- This part lets a hand-held haptic arm swing about a vertical axis, and it stops the arm from falling over backward.
- Datum: z = 0 on the upper bearing's top face, up positive; y forward.
- Two 12 x 24 x 6 ball bearings with a 30 mm spacer tube between their inner rings. A nut from below must clamp the stack.
- A two-piece fork closes round the top from z = 3. Its socket is 20.3 mm square. M5 screws enter from front and rear at z 9.25 and 46.75.
- The arm's shoulder pivot is at z = 91.
- The arm's tail strikes forward at z 59 with 1,500 N, on a 3 mm rubber pad 20 mm wide. The pad's face must stand at y = -1.
- Behind that face the tail sweeps down to z = 54.
- Worst bending at the upper bearing: 54 N m. Uplift: 260 N.
- Indoors; one a year.

Bending at the upper bearing decides the material. A 12 mm journal has 170 mm³, so 54 N m gives about 316 MPa. Bright C45 yields at around 400 MPa, while mild steel would have little or nothing in hand.

The blank is 20 mm square bar, which already fits the fork's socket. The lower end is turned; only the top needs milling.

- **Journal:** 41.5 mm long against a 42 mm bearing stack. It ends inside the lower ring, so the nut clamps the rings and not the shoulder.
- **Thread:** M10, with a relief groove 2.5 mm wide.
- **Shoulder:** 15 mm across, which bears on the inner ring only.
- **Head:** 50 mm long, ending at z = 53, 1 mm below the tail's sweep. Two M5 threads pass right through, so screws from both sides share them.
- **Horn:** 8 mm thick and 11 high, at the front edge. With the pad glued on, its face is at y = -1. The blow acts 6.4 mm above the root: about 45 MPa.

CAD program (build123d, mm):

```python
"""Yaw spindle. z = 0 on the shoulder that bears on the upper bearing; the horn stands on the head's front, toward +y."""

import math
from build123d import *

STUD_T = 38
STUD_W = 89
DECK_Z = STUD_W + STUD_T
DRILL_POINT = math.tan(math.radians(31))
BASE_Z = 275
ARM_PROFILE = (20, 6.2, 1.8, 11, 6.1, 4.2, 1.5, 0)  # 20 x 20, slot 6
PROFILE = ARM_PROFILE[0]
EDGE = 0.3
BASE_FORK_L = 88
FORK_SCREW_HOLES = 4
FORK_SCREW_PITCH = 12.5
HORN_T = 8
HORN_H = 11
PEDESTAL_T = 12
CONE_H = 45
YAW_BEARING_W = 6
YAW_SPACER_L = 30
YAW_SPACER_D = 15
CONE_Z = DECK_Z + PEDESTAL_T
NECK_Z = CONE_Z + CONE_H
SPINDLE_STEP = BASE_Z - BASE_FORK_L - NECK_Z
SPINDLE_HEAD_L = FORK_SCREW_HOLES * FORK_SCREW_PITCH
SPINDLE_D, SPINDLE_JOURNAL = 12, 2 * YAW_BEARING_W + YAW_SPACER_L - 0.5  # it ends inside the lower ring, so that the nut clamps the rings
SPINDLE_THREAD_D, SPINDLE_THREAD_L, SPINDLE_RELIEF_D, SPINDLE_RELIEF_W = 10, 14.5, 7.7, 2.5
BASE = (Align.CENTER, Align.CENTER, Align.MIN)


def facing(at, up):
    """A place whose z points along up."""
    return Plane(at, z_dir=up).location


def hole(place, d, depth, start=0, **more):
    """A drilled hole that begins start below place and runs along its -z."""
    plane = Plane(place * Pos(0, 0, -start))
    return dict(at=tuple(plane.origin), along=tuple(-plane.z_dir), d=d, depth=depth, **more)


def drill(holes):
    """Cuts holes, with the drill's point and any countersink or reamed size, in the piece being built."""
    for h in holes:
        r = h.get("ream", h["d"]) / 2
        with Locations(facing(h["at"], Vector(h["along"]))):
            Cylinder(r, h["depth"], align=BASE, mode=Mode.SUBTRACT)
            with Locations((0, 0, h["depth"])):
                Cone(r, 0, r * DRILL_POINT, align=BASE, mode=Mode.SUBTRACT)
            if "tap" in h:
                Cylinder(h["tap"] / 2, h["tap_depth"], align=BASE, mode=Mode.SUBTRACT)
            if "countersink" in h:
                Cone(h["countersink"] / 2, 0, h["countersink"] / 2, align=BASE, mode=Mode.SUBTRACT)


OUTWARD = Rot(-90, 0, 0)


def fork_screw_x(length, n):
    return length - (FORK_SCREW_HOLES - n - 0.5) * FORK_SCREW_PITCH


SPINDLE_SCREWS = (0, 3)  # the base fork has the outer two of the four holes
SPINDLE_HOLES = [hole(Pos(0, PROFILE / 2, SPINDLE_STEP + BASE_FORK_L - fork_screw_x(BASE_FORK_L, f)) * OUTWARD, 4.2, PROFILE + 4, tap=5, tap_depth=PROFILE + 2) for f in SPINDLE_SCREWS]
SPINDLE_END, HORN_Z = -SPINDLE_JOURNAL - SPINDLE_THREAD_L, SPINDLE_STEP + SPINDLE_HEAD_L

r, root, neck, journal = SPINDLE_THREAD_D / 2, SPINDLE_RELIEF_D / 2, -SPINDLE_JOURNAL, SPINDLE_D / 2
with BuildPart() as spindle:
    with BuildSketch(Plane.XZ):
        Polygon((0, SPINDLE_END), (r - 1, SPINDLE_END), (r, SPINDLE_END + 1), (r, neck - SPINDLE_RELIEF_W), (root, neck - SPINDLE_RELIEF_W), (root, neck),
                (journal - EDGE, neck), (journal, neck + EDGE), (journal, 0), (YAW_SPACER_D / 2, 0), (YAW_SPACER_D / 2, SPINDLE_STEP), (0, SPINDLE_STEP), align=None)
    revolve(axis=Axis.Z)
    with Locations((0, 0, SPINDLE_STEP)):
        Box(PROFILE, PROFILE, SPINDLE_HEAD_L, align=BASE)
    with Locations((0, (PROFILE - HORN_T) / 2, HORN_Z)):
        Box(PROFILE, HORN_T, HORN_H, align=BASE)
    drill(SPINDLE_HOLES)

result = spindle.part
```
